Sludge settles at the rear of a floor robot's dirty-water tank. A cleaner reaches it through a screw cap at the tail, and this part is the passage between tank and cap.

Positions along x, rearwards from the nose; axis level, 856 mm above the floor:
- Tank: HDPE, 8 mm wall, leaning 5° towards the nose at the top. Outer face at x 1250.5 on the axis. Its opening is cut to suit.
- Cap ring: HDPE, made for welding, seated at x 1306. Spigot 99.6 mm across and 6 mm long; flange 126 mm across.
- Outer shell: opening 134 mm across, concentric.

The joint must stay tight under 18 kPa of vacuum and with the tank full of dilute disinfectant, and bear the cap being tightened by hand. A hand must pass. Yearly need: 200.

Tank and cap ring are both HDPE, so the neck is too, and all joints can be hot-gas welded. It is a length of 110 mm pipe with a 4.2 mm wall (SDR 26), sawn square at both ends; 200 a year need nothing more.

A 5 mm wall would fit the ring's spigot more closely, but HDPE pipe of 110 mm is not sold with it. The nearest walls are 4.2 and 5.3 mm, and the thicker one's bore of 99.4 mm would not take the spigot of 99.6 mm.

The 101.6 mm bore takes the ring's spigot with 2 mm of play, which the ring's flange covers. The flange overlaps the tube by 8 mm all round, which leaves a corner for the weld. Outside, the tube clears the shell's opening by 12 mm.

The neck runs from x 1234 to 1306, 72 mm. Because the tank's wall leans, its inner face is furthest forward at the top of the tube, at about x 1238. The tube still stands some 4 mm proud there, so a square cut serves and the weld outside goes all the way round.

Vacuum pulls the cap in with 18 kPa × 8107 mm² = 146 N. On the wall's 1396 mm² that is only about 0.1 MPa.

CAD program (CadQuery, mm):

```python
"""Cleanout neck. It is drawn along z, which points rearwards; z 0 is its front end, at x 1234."""

import cadquery as cq

CLEANOUT_WALL = 4.2  # HDPE pipe 110 SDR 26
CLEANOUT_X = (1234, 1306)
CLEANOUT_D = 110

d = CLEANOUT_D
length = CLEANOUT_X[1] - CLEANOUT_X[0]
wall = CLEANOUT_WALL

tube = cq.Workplane("XY").circle(d / 2).circle(d / 2 - wall).extrude(length)

result = tube
```
